Customers' sample tools bolt to the front of a hollow shaft in ultra-high vacuum. Design the end piece that takes them.

Datum is the shaft's front end. The shaft is Ø20, bored Ø16.5 for 23 mm, with a countersunk hole for an M2.5 × 6 screw 10 mm behind the datum and a Ø6 vent opposite it. A Ø6 inner shaft runs through on a 6 × 13 × 5 ball bearing, whose rear face lies 22 mm behind the datum. This bearing takes no thrust and must go in dry, by hand.

The tool seats on a Ø20 face 13 mm ahead of the datum. It has two Ø2.5 pins, 10 mm long, at 6 mm radius: one on the vent's side, one 90° round. An M2.5 screw from the side clamps each, 6 mm behind the face. The tool passes 2 N m. All hollows must pump out. 60 a year, baked at 230 °C.

The piece has to line up three things: hollow shaft, inner shaft and tool. I turn spigot, bearing seat and outside from 316L bar in one chucking, so they share one axis.

The spigot is Ø16.46 × 22 mm, with 0.04 mm of play in the shaft. Its end holds the bearing in a seat of Ø13.01, 5 mm deep, so a dry bearing slides in by hand. Ahead of the seat a Ø10.5 relief keeps the shoulder off the inner ring. From there a Ø7 bore clears the Ø6 shaft.

One M2.5 thread in the spigot takes the screw through the shaft wall. A Ø6 hole opposite meets the shaft's vent.

The two tool-pin holes are 10 mm deep and leave 1.25 mm of metal to the bore. Their side threads run right through into the bore, so they clamp the pins and vent the blind holes too.

CAD program (build123d, mm):

```python
"""Nose."""

from math import radians, tan
from build123d import *

EDGE = 0.3
PILOT_PLAY = 0.04  # on the diameter of a spigot
SLIDE_FIT = 0.01  # dry bearings go on by hand: journals lie so much under their size (g5), and seats over it (G6)
DRILL_POINT = 118
SMALL_BORE, SMALL_D, SMALL_W, SMALL_RING_D = SMALL_BEARING = 6, 13, 5, 8.2  # 686ZZ
SMALL_RELIEF_D = 10.5
SMALL_SEAT_D = SMALL_D + SLIDE_FIT
NOSE_SCREW_M, NOSE_SCREW_L, NOSE_SCREW_HEAD_D = NOSE_SCREW = 2.5, 6, 4.7  # DIN 963
OUTER_D, OUTER_END_X = 20, 17.5
NEAR_SIDE, FAR_SIDE, UNDERSIDE = 180, 0, 270
VENT_D, VENT_X = 6, 7.5
NOSE_L, NOSE_BORE = 13, 7
NOSE_SEAT_D = 16.5
NOSE_SPIGOT_D, NOSE_SPIGOT_L, NOSE_RELIEF_L = NOSE_SEAT_D - PILOT_PLAY, 22, 1.5
TOOL_PIN_D, TOOL_PIN_R, TOOL_SCREW_M, TOOL_SCREW_Z = 2.5, 6, 2.5, 7
TOOL_PIN_DEPTH = 10
TOOL_ANGLES = (NEAR_SIDE, UNDERSIDE)
UP = (Align.CENTER, Align.CENTER, Align.MIN)
DOWN = (Align.CENTER, Align.CENTER, Align.MAX)
FLIP = Rot(180, 0, 0)


def axial(r, z, angles, back=False):
    """Places on a circle, their z along the axis (or against it)."""
    return [Rot(0, 0, a) * Pos(r, 0, z) * (FLIP if back else Location()) for a in angles]


def radial(r, z, angles):
    """Places on a circle, their z pointing outward and their x along the axis."""
    return [Rot(0, 0, a) * Pos(r, 0, z) * Rot(0, 90, 0) for a in angles]


def half_section(*corners):
    """Half the section of a turned piece, from (diameter, z) corners."""
    with BuildSketch(Plane.XZ) as section:
        with BuildLine():
            Polyline([(d / 2, z) for d, z in corners], close=True)
        make_face()
    return section.sketch


def rims(piece, *circles):
    """The round edges of a piece at the given (diameter, z)."""
    return [e for e in piece.edges().filter_by(GeomType.CIRCLE)
            if any(abs(2 * e.radius - d) < 1e-4 and (e.arc_center - Vector(0, 0, z)).length < 1e-4 for d, z in circles)]


def blind_hole(d, depth, thread=0, thread_depth=0):
    """The room of a drilled hole with its point, below z = 0, tapped at its mouth if a thread is given."""
    point = d / 2 / tan(radians(DRILL_POINT / 2))
    with BuildPart() as hole:
        revolve(half_section((0, 0), (d, 0), (d, -depth), (0, -depth - point)), Axis.Z)
        if thread:
            Cylinder(thread / 2, thread_depth, align=DOWN)
    return hole.part


seat_end = SMALL_W - NOSE_SPIGOT_L
pin_hole = blind_hole(TOOL_PIN_D, TOOL_PIN_DEPTH)
with BuildPart() as nose:
    revolve(half_section(
        (NOSE_BORE, NOSE_L), (OUTER_D, NOSE_L), (OUTER_D, 0), (NOSE_SPIGOT_D, 0), (NOSE_SPIGOT_D, -NOSE_SPIGOT_L),
        (SMALL_SEAT_D, -NOSE_SPIGOT_L), (SMALL_SEAT_D, seat_end), (SMALL_RELIEF_D, seat_end),
        (SMALL_RELIEF_D, seat_end + NOSE_RELIEF_L), (NOSE_BORE, seat_end + NOSE_RELIEF_L)), Axis.Z)
    chamfer(rims(nose, (OUTER_D, NOSE_L), (NOSE_SPIGOT_D, -NOSE_SPIGOT_L), (SMALL_SEAT_D, -NOSE_SPIGOT_L)), EDGE)
    with Locations(radial(0, VENT_X - OUTER_END_X, [NEAR_SIDE])):
        Cylinder(VENT_D / 2, OUTER_D, align=UP, mode=Mode.SUBTRACT)
    with Locations(radial(0, VENT_X - OUTER_END_X, [FAR_SIDE])):
        Cylinder(NOSE_SCREW_M / 2, OUTER_D, align=UP, mode=Mode.SUBTRACT)
    with Locations(axial(TOOL_PIN_R, NOSE_L, TOOL_ANGLES)):  # for the sample tool's two pins
        add(pin_hole, mode=Mode.SUBTRACT)
    with Locations(radial(0, TOOL_SCREW_Z, TOOL_ANGLES)):  # for the tool's set screws, run through to vent the pin holes
        Cylinder(TOOL_SCREW_M / 2, OUTER_D, align=UP, mode=Mode.SUBTRACT)

result = nose.part
```
